I need the rear corner leg of a floor-standing robot base, 120 a year, with one piece serving left and right. Heights count from its lower end. The deck's underside is at 616 mm. Rails 50 mm square meet the leg's inner side at 18 to 68 and 566 to 616 mm. Rails 50 wide and 60 high meet its front at 8 to 68 and 556 to 616 mm. The front also takes a switch panel with M5 screws on the centreline at 270 and 542 mm. The right-hand leg's outer side takes an inlet plate, with M5 screws on the centreline at 468 and 538 mm. Nobody can reach behind those screws. The levelling foot stands 120 mm behind the leg's centre and can carry 1.05 kN, half the machine. It is used indoors.

The leg joins rails on two sides and takes screws from outside only, so I use closed box section in S235: it welds to everything around it and needs only sawing and drilling. The size is 60 x 50 mm with 3 mm walls, cut to 616 mm.

The offset foot bends the leg by 1,050 N x 0.12 m = 126 N m. The section modulus across the 50 mm depth is about 9,400 mm³, so the stress is 13 N/mm². The lowest part, where this acts, has no holes.

Each M5 screw gets a 7 mm hole for a rivet nut, which is set from outside: two in the front wall and two in the side wall. Both legs are drilled alike. On the left one the side holes face inward and stay empty, which costs less than a second drilling jig. A 3.5 mm hole vents the tube during welding.

The part in CadQuery (millimetres):

```python
"""Rear leg."""

import cadquery as cq


def row(first, pitch, count):
    return [first + pitch * k for k in range(count)]


def spread(pitch, count):
    return row(-pitch * (count - 1) / 2, pitch, count)


def four(across, along):
    return [(u, v) for u in spread(across, 2) for v in spread(along, 2)]


RIVET_NUT_D = 7
SHEET = 2
PLATE = 12
DECK_Z = 700  # height over the floor
DECK_X, DECK_L, DECK_W = -130, 780, 710
TUBE, TUBE_WIDE, TUBE_WALL, TUBE_R, VENT_D = 50, 60, 3, 4, 3.5
FRAME_TOP = DECK_Z - PLATE
LEG_Z = 72
LEG_L = FRAME_TOP - LEG_Z
LEG_XS = (DECK_X + TUBE_WIDE / 2, DECK_X + DECK_L - TUBE_WIDE / 2)
POST_X = 250
SWITCH_PANEL_AT = cq.Vector(DECK_X + DECK_L / 2, DECK_W - TUBE - SHEET, 478)
SWITCH_PANEL_SCREWS = [(x - SWITCH_PANEL_AT.x, z) for x in (*LEG_XS, POST_X) for z in spread(272, 2)]
INLET_AT = cq.Vector(DECK_X + DECK_L, DECK_W / 2, 575)
INLET_SCREWS = four(DECK_W - TUBE, 70)

RIGHT = cq.Workplane("YZ", origin=(TUBE_WIDE / 2, 0, 0))
FRONT = cq.Workplane("XZ", origin=(0, -TUBE / 2, 0))


def drill(body, way, points, d, depth):
    """Holes into a face that looks that way."""
    return body.cut(way.pushPoints(points).circle(d / 2).extrude(-depth))


def frame_tube(width, height, length):
    """Box section along z, centred, with a vent for welding in its +x wall."""
    bore = (
        cq.Workplane("XY")
        .box(width - 2 * TUBE_WALL, height - 2 * TUBE_WALL, length)
        .edges("|Z")
        .fillet(TUBE_R - TUBE_WALL)
    )
    tube = cq.Workplane("XY").box(width, height, length).edges("|Z").fillet(TUBE_R).cut(bore)
    return drill(tube, RIGHT, [(0, -length / 4)], VENT_D, TUBE_WALL)


def panel_taps(middle):
    return [(0, SWITCH_PANEL_AT.z + z - middle) for z in sorted({z for _, z in SWITCH_PANEL_SCREWS})]


def make_front_leg():
    leg = frame_tube(TUBE_WIDE, TUBE, LEG_L)
    taps = [(0, INLET_AT.z + z - LEG_Z - LEG_L / 2) for _, z in INLET_SCREWS[:2]]
    return drill(leg, RIGHT, taps, RIVET_NUT_D, TUBE_WALL)


result = drill(make_front_leg(), FRONT, panel_taps(LEG_Z + LEG_L / 2), RIVET_NUT_D, TUBE_WALL)
```
